A drone's motor has a flat base, but its arm is a round inflated cloth tube. This part goes between them. Datum: the tube's axis, directly below the motor's shaft; x points out along the arm.

- Tube: 25 mm outside radius, cloth 0.3 mm thick. A hard saddle lies inside, with a 6 mm hole on the shaft's line from 18 to 24.7 mm above the axis. Cloth, foam and the inflated bladder press on the saddle's underside and cover that hole.
- Motor base: 26 mm across, its face 26 mm above the axis. In its centre is an 8 mm bore, free for 1.9 mm up except for a 3 mm shaft end.
- Four M3 screws clamp everything from below: two on a 16 mm circle at 45° and 225°, two on 19 mm at 135° and 315°.
- Three 1.8 mm wires pass side by side at x = -8.8.
- Motor and saddle must line up. Thrust 6.7 N.
- Sea water must run out of the bore.
- 600 a year.

Flat above and hollow below: the underside follows the tube's 25 mm radius, so the cloth is gripped over the whole area and not only at the screws. That leaves 1 mm of thickness on the crest and about 4 mm at the flanks. The load is compression, so PA12 is enough, and it doesn't corrode.

The screws go in last and from below, so motor, seat and saddle must already be lined up for them. A 5.6 mm spigot reaches 4 mm down from the top face, through the cloth and into the saddle's 6 mm hole. On top a ring, 7.6 mm across and 1.2 mm high, enters the motor's 8 mm bore and stays below the shaft's fittings. Both have 0.3 mm lead-ins. Each has 0.2 mm of play all round, so motor and saddle can be 0.4 mm out of line at first. The screws, which thread into the motor and have 0.2 mm all round in the saddle's 3.4 mm holes, then bring them within 0.2 mm.

The bore drains sideways. A hole down through the middle would end in the saddle's hole, which is shut from below, and sea water would stand under the motor's bearing. So a groove, 3 mm wide, runs straight across ring and top face along y, where the part grows thicker toward the rim. It is 0.5 mm deep at the ring and falls to 2.5 mm at the rim on both sides, which leaves at least 0.6 mm of nylon under it. The wires get a 3.8 x 6.8 mm slot. I print it in nylon powder: the saddle-shaped face, spigot and ring come in one go, without a mould.

The model, in build123d:

```python
"""Motor seat. Flat for the motor above, hollow for the tube below; the sleeve is clamped between it and the saddle."""

import math
from build123d import *

DOWN = (Align.CENTER, Align.CENTER, Align.MAX)
M3_CLEAR = 3.4
TUBE_R = 25
SEAT_D, SEAT_Z = 24.5, 26
SPIGOT_D = 6
SPIGOT_L = 4
SPIGOT_PLAY = 0.4
SEAT_RING_H = 1.2
DRAIN_W = 3
DRAIN_H = 0.5  # depth at the ring
DRAIN_FALL = 2  # from the ring to the rim
WIRE_X = -8.8
BEARING_D = 8
MOTOR_HOLES = [(r * math.cos(math.radians(a)), r * math.sin(math.radians(a)))
               for r, a in ((8, 45), (9.5, 135), (8, 225), (9.5, 315))]  # 16 x 19 M3 motor mount
LEAD_IN = 0.3


def lead_slot():
    with BuildSketch() as slot:
        with Locations((WIRE_X, 0)):
            RectangleRounded(3.8, 6.8, 1.2)
    return slot.sketch


def ring(outer, bore, height):
    with BuildPart() as part:
        with BuildSketch():
            Circle(outer / 2)
            Circle(bore / 2, mode=Mode.SUBTRACT)
        extrude(amount=height)
    return part.part


with BuildPart() as seat:
    with BuildSketch(Plane.XY.offset(SEAT_Z)):
        Circle(SEAT_D / 2)
        add(lead_slot(), mode=Mode.SUBTRACT)
        with Locations(*MOTOR_HOLES):
            Circle(M3_CLEAR / 2, mode=Mode.SUBTRACT)
    extrude(amount=-6)
    Cylinder(TUBE_R, 2 * SEAT_D, rotation=(0, 90, 0), mode=Mode.SUBTRACT)
    with Locations((0, 0, SEAT_Z)):
        Cylinder((SPIGOT_D - SPIGOT_PLAY) / 2, SPIGOT_L, align=DOWN)
        add(ring(BEARING_D - SPIGOT_PLAY, BEARING_D - 3, SEAT_RING_H))
    ends = [edge for edge in seat.edges().filter_by(GeomType.CIRCLE) if edge.radius > (BEARING_D - 3) / 2 + 0.1 and abs(edge.arc_center.Z - SEAT_Z) > 1]
    chamfer(ends, LEAD_IN)
    ring_r, top = (BEARING_D - SPIGOT_PLAY) / 2, SEAT_Z + 2 * SEAT_RING_H
    out, low = SEAT_D - ring_r, SEAT_Z - DRAIN_H - 2 * DRAIN_FALL  # the cut runs on past the rim at the same slope
    with BuildSketch(Plane.YZ):  # groove that drains the motor's bore to both sides
        Polygon((-out, top), (-out, low), (-ring_r, SEAT_Z - DRAIN_H), (ring_r, SEAT_Z - DRAIN_H), (out, low), (out, top), align=None)
    extrude(amount=DRAIN_W / 2, both=True, mode=Mode.SUBTRACT)

result = seat.part
```
